The wrist of a robot arm tilts 135° either way in a fork 70 mm wide and carries the motor for the tool's rotation. The datum is the tilt axis at the fork's middle. On the near side, 32 mm out, the tilt reducer's output is 50 mm across, with eight M4 threads on a 24 mm circle and a 4 mm dowel hole at 20 mm radius. On the far side, 32 mm out, sits a bearing ring of 54 mm with four M3 screws on a 39 mm circle; the motor's two leads leave through its 30 mm bore. The motor is 40 mm square and 86 mm long, its rear end 35 mm behind the axis, with a lead hood 7 mm high on the far side. Ahead, an adapter with a 62 mm spigot and four M3 on a 55 mm circle seats at 30 mm. The fork's floor is 95 mm behind. At zero tilt a gauge blade 6 mm wide, lying in a groove across the top of the far cheek, 10 mm behind the axis and 43 mm above it, must also enter a groove in the wrist. The tilt drive peaks at 43 N m. 50 a year.

The motor, the tilt drive and the leads all meet in a space 70 mm wide, so I start from the motor. A 42 mm square pocket from the front takes it, 66 mm deep, and leaves 1 mm behind it. Round that goes a drum 90 mm across and 68 mm wide, with 1 mm of air at each cheek. The pocket's rear corners keep just over 3 mm of wall.

I mill it from a 6061 block in three set-ups: front, near side and far side. A register 2 mm deep centres the reducer; the ring's has 0.3 mm of play, as the ring centres on its bearing.

The M4 screws into the reducer go in from inside, through the 33 mm hole of the far side, before the motor. Their heads lie below the pocket's wall, on 6 mm of metal. At the peak each passes 43 / (8 × 0.012) = 450 N by friction. The same far hole is the leads' way out, and a groove 18 mm long in the pocket's mouth lets the motor's hood slide in.

The gauge's groove runs down the far face from the rim, 3 mm deep. The rim is √(45² − 10²) = 43.9 mm up there, so a straight blade lying at 43 mm would catch by only 0.9 mm, too little to set the zero. The blade must have a tip 3 mm thick that turns 2 mm down into the groove.

CAD program (CadQuery, mm):

```python
"""Wrist body."""

import cadquery as cq

PITCH = {3: 0.5, 4: 0.7, 5: 0.8, 6: 1, 8: 1.25, 10: 1.5, 12: 1.75}
TAP_DRILL = {3: 2.5, 4: 3.3, 5: 4.2, 6: 5, 8: 6.8, 10: 8.5, 12: 10.2}
CLEARANCE = {3: 3.4, 4: 4.5, 5: 5.5, 6: 6.6, 8: 9, 10: 11}
COUNTERBORE = {3: 6, 4: 8, 5: 10, 6: 11, 8: 15, 10: 18}
LEAD_IN = 0.5
PRESS = 0.02  # off the seats of dowels
WRIST_PIN = (4, 10)
ZERO_WIDTH, ZERO_DEPTH = 6, 3  # at zero tilt a gauge blade fits this groove and the one in the fork's far cheek
OUTLET = (7, 12, 11)
J5_OUTPUT, J5_OUT_PCD, J5_OUT_COUNT, J5_OUT_M, J5_PIN_PCD = 50, 24, 8, 4, 40
J5_ZERO_AT = (10, 41)
WRIST_D, WRIST_WIDTH, WRIST_FACE, WRIST_PILOT, WRIST_HOLE = 90, 68, 30, 2, 33
MOTOR_POCKET, MOTOR_POCKET_R, MOTOR_POCKET_END = 42, 6.5, 36
LEAD_GROOVE = 18
RING_D = 54
RING_PCD = 39
NOSE_SPIGOT = 62
NOSE_PCD = 55
NOSE_TURN = 22.5  # the adapter's screws stand clear of the lead's groove
NEAR = (0, -1, 0)
FAR = (0, 1, 0)
AHEAD = (-1, 0, 0)
BEHIND = (1, 0, 0)

WRIST_HALF = WRIST_WIDTH / 2 - WRIST_PILOT


def seat(plane, d, depth):
    """A bore that locates something, with its lead-in."""
    lead_in = cq.Solid.makeCone(d / 2 + LEAD_IN, d / 2, LEAD_IN, plane.origin, -plane.zDir)
    return cq.Workplane(plane).circle(d / 2).extrude(-depth).union(cq.Workplane(obj=lead_in))


def tapped(places, m, depth):
    """A blind thread; the drill goes three pitches further."""
    thread = places.circle(m / 2).extrude(-depth)
    drill = places.circle(TAP_DRILL[m] / 2).extrude(-depth - 3 * PITCH[m])
    return thread.union(drill)


def recess(place, width, height, radius, depth):
    outline = cq.Sketch().rect(width, height).vertices().fillet(radius)
    return place.placeSketch(outline).extrude(-depth)


near = cq.Plane(origin=(0, -WRIST_WIDTH / 2, 0), xDir=BEHIND, normal=NEAR)
far = cq.Plane(origin=(0, WRIST_WIDTH / 2, 0), xDir=BEHIND, normal=FAR)
front = cq.Plane(origin=(-WRIST_FACE, 0, 0), xDir=NEAR, normal=AHEAD)
pin = cq.Plane(origin=(J5_PIN_PCD / 2, -WRIST_HALF, 0), xDir=BEHIND, normal=NEAR)

body = (
    cq.Workplane("XZ")
    .circle(WRIST_D / 2)
    .extrude(WRIST_WIDTH / 2, both=True)
    .cut(cq.Workplane("XY").box(WRIST_D, WRIST_D, 2 * WRIST_D).translate((-WRIST_FACE - WRIST_D / 2, 0, 0)))
)

body = body.cut(
    recess(cq.Workplane(front), MOTOR_POCKET, MOTOR_POCKET, MOTOR_POCKET_R, WRIST_FACE + MOTOR_POCKET_END)
)
body = body.cut(
    recess(
        cq.Workplane(front).center(-MOTOR_POCKET / 2, 0),
        2 * OUTLET[0] + 1, OUTLET[1] + 2, 3.2, LEAD_GROOVE,
    )
)
body = body.cut(seat(front, NOSE_SPIGOT, WRIST_PILOT + 0.5))
body = body.cut(seat(near, J5_OUTPUT, WRIST_PILOT))
body = body.cut(seat(far, RING_D, WRIST_PILOT))
body = body.cut(cq.Workplane(far).circle(WRIST_HOLE / 2).extrude(-WRIST_WIDTH / 2))

output_holes = cq.Workplane("XZ").polarArray(J5_OUT_PCD / 2, 0, 360, J5_OUT_COUNT)
body = body.cut(output_holes.circle(CLEARANCE[J5_OUT_M] / 2).extrude(WRIST_HALF))
body = body.cut(output_holes.circle(COUNTERBORE[J5_OUT_M] / 2).extrude(MOTOR_POCKET / 2 + 5))

# a reamed hole for half of a dowel, which is pressed in
body = body.cut(seat(pin, WRIST_PIN[0] - PRESS, WRIST_PIN[1] / 2 + 1))

# a groove for the mastering gauge; its round ends reach from start to end
start, end = J5_ZERO_AT[1] - ZERO_WIDTH / 2, WRIST_D / 2 + ZERO_WIDTH
body = body.cut(
    cq.Workplane(far)
    .center(J5_ZERO_AT[0], -(start + end) / 2)
    .slot2D(end - start, ZERO_WIDTH, 90)
    .extrude(-ZERO_DEPTH)
)

body = body.cut(
    cq.Workplane(far).polarArray(RING_PCD / 2, 45, 360, 4).circle(3 / 2).extrude(-WRIST_WIDTH / 2)
)
body = body.cut(
    tapped(
        cq.Workplane(front)
        .workplane(offset=-WRIST_PILOT - 0.5)
        .polarArray(NOSE_PCD / 2, NOSE_TURN, 360, 4),
        3, 7,
    )
)

result = body
```
